Every supply to the robot arm enters through one plate at the rear of its base. Design that plate. Zero is the middle of the base's window, which is 176 mm wide and 40 mm high in a flat iron end face of about 212 × 66 mm.

These parts screw in from outside, all with 1.5 mm pitch (spanner flats in brackets): power socket M32 (35), signal socket M16 (19), user socket M20 (23), air coupling M14 (17) and push button M16 (19). Their backs must pass the window.

A sheet tray with the electronics hangs on the plate's inner side. It covers 40 mm to each side of the middle, has 19 mm holes for button and air at x = −14 and +14, y = 3, and fixing holes at x = ±33, y = 5. The power socket carries 230 V, and the plate gets its earth through the tray.

Oil mist must stay out, and fitters pull the plate with the tray attached. We build 1,000 a year.

Five fine threads in one flat piece decide the design: it is a plate of 6061-T6, milled and tapped, 204 × 64 × 6 mm. At 1.5 mm pitch, 6 mm gives each socket four turns, so no loose nuts are needed behind it.

Button and air coupling follow the tray's holes. The other three must miss the tray, so the power socket goes to x = −64, and signal and user sockets to (53, −7) and (76, 7). Staggering that pair puts them 27 mm apart; their hexagons need 24 mm corner to corner. The user socket's back reaches x = 86, inside the window's 88.

The plate overlaps the window by 14 mm at the ends and 12 mm above and below, which leaves room for a gasket and six M5 screws. Two M4 threads carry the tray, so plate and electronics come out together. These two run right through the plate inside the gasket, and oil mist would creep in along dry threads, so their screws go in with thread sealant. It is kept off the face under the tray, where bare metal carries the earth.

It is tumbled, then painted on its outer face and edges only. The inner face and all threads are masked and stay bare, because paint under the tray would cut the plate off from its earth.

The part in build123d (millimetres):

```python
"""Connector plate."""

import math
from collections import namedtuple
from build123d import *

Holes = namedtuple("Holes", "plane points steps kind through pitch", defaults=("plain", False, None))


def corners(x, y, centre=(0, 0)):
    return [(centre[0] + i * x, centre[1] + j * y) for i, j in ((1, 1), (-1, 1), (-1, -1), (1, -1))]


LEAD_IN = 0.5
PITCH = {3: 0.5, 4: 0.7, 5: 0.8, 6: 1, 8: 1.25, 10: 1.5, 12: 1.75}
CLEARANCE = {3: 3.4, 4: 4.5, 5: 5.5, 6: 6.6, 8: 9, 10: 11, 12: 13}
PANEL, PANEL_THICK = (204, 64), 6
PANEL_SCREWS = [(x, y) for x in (-90, 0, 90) for y in (-26.5, 26.5)]
PANEL_PARTS = {"power": (-64, 0), "signal": (53, -7), "user": (76, 7), "air": (14, 3), "button": (-14, 3)}
PANEL_THREADS = {"power": 32, "signal": 16, "user": 20, "air": 14, "button": 16}  # no plug fits another's socket
TRAY_SCREWS = [(-33, 5), (33, 5)]  # their threads run through inside the gasket, so the screws go in with thread sealant


def outline(circles, inset=0.0, z=0.0):
    """The face inside a band that runs anticlockwise round circles (x, y, radius); a negative radius is a hollow."""
    rounds = [(Vector(x, y, z), r - inset) for x, y, r in circles]
    normals = []
    for (a, ra), (b, rb) in zip(rounds, rounds[1:] + rounds[:1]):
        way, lean = (b - a).normalized(), (ra - rb) / (b - a).length
        normals.append(way * lean + Vector(way.Y, -way.X) * math.sqrt(1 - lean * lean))
    edges = []
    for k, (centre, r) in enumerate(rounds):
        come, go, (following, r_next) = normals[k - 1], normals[k], rounds[(k + 1) % len(rounds)]
        sweep = math.degrees(math.atan2(go.Y, go.X) - math.atan2(come.Y, come.X)) % math.copysign(360, r)
        edges.append(Edge.make_three_point_arc(centre + come * r, centre + come.rotate(Axis.Z, sweep / 2) * r, centre + go * r))
        edges.append(Edge.make_line(centre + go * r, following + go * r_next))
    return Face(Wire(edges))


def rounded(x, y, radius, centre=(0, 0)):
    """Circles of a rectangle with half sides x and y and round corners."""
    return [(*p, radius) for p in corners(x - radius, y - radius, centre)]


def chamfered(profile):
    """The corners (diameter, z) of a closed half section; a third number chamfers that corner."""
    points = []
    for k, (d, z, *size) in enumerate(profile):
        for other in (profile[k - 1], profile[(k + 1) % len(profile)]) if size else ():
            part = size[0] / math.hypot((other[0] - d) / 2, other[1] - z)
            points.append((d + (other[0] - d) * part, z + (other[1] - z) * part))
        if not size:
            points.append((d, z))
    return points


def half_section(profile):
    return Face(Wire.make_polygon([(d / 2, 0, z) for d, z in chamfered(profile)]))


def turned(profile):
    return Solid.revolve(half_section(profile), 360, Axis.Z)


def above(z):
    return Plane.XY.offset(z)


def tapped(plane, points, size, depth, through=False, pitch=None):
    pitch = pitch or PITCH[size]
    return Holes(plane, points, [(size, depth)] + ([] if through else [(round(size - pitch + 0.001, 1), depth + 2 * pitch)]), "tapped", through, pitch)


def passing(plane, points, size, depth, seat=None):
    """Clearance holes for screws; seat is the (diameter, depth) of a counterbore or spot face."""
    return Holes(plane, points, ([seat] if seat else []) + [(CLEARANCE[size], depth)], "plain", True)


def drill(*sets):
    """Cuts sets of holes in the part that is being built. Seats get their lead-in."""
    for holes in sets:
        first = holes.steps[0][0]
        mouth = {"sunk": 0.5 * first, "bored": LEAD_IN, "mouth": LEAD_IN, "reamed": 0.3}.get(holes.kind, 0)
        profile, top = [(0, 0)] + ([(first + 2 * mouth, 0)] if mouth else []), mouth
        for d, depth in holes.steps:
            profile += [(d, -top), (d, -depth)]
            top = depth
        cutter = turned(profile + [(0, -top)])
        add([holes.plane * Pos(x, y) * cutter for x, y in holes.points], mode=Mode.SUBTRACT)


def plate(face, thickness, *holes):
    with BuildPart() as part:
        extrude(face, amount=thickness, dir=(0, 0, 1))
        drill(*holes)
    return part.part


PANEL_OUTLINE = rounded(PANEL[0] / 2, PANEL[1] / 2, 5)
PANEL_HOLES = [passing(above(PANEL_THICK), PANEL_SCREWS, 5, PANEL_THICK), tapped(above(PANEL_THICK), TRAY_SCREWS, 4, PANEL_THICK, True),
               *[tapped(above(PANEL_THICK), [PANEL_PARTS[name]], size, PANEL_THICK, True, 1.5) for name, size in PANEL_THREADS.items()]]

result = plate(outline(PANEL_OUTLINE), PANEL_THICK, *PANEL_HOLES)
```
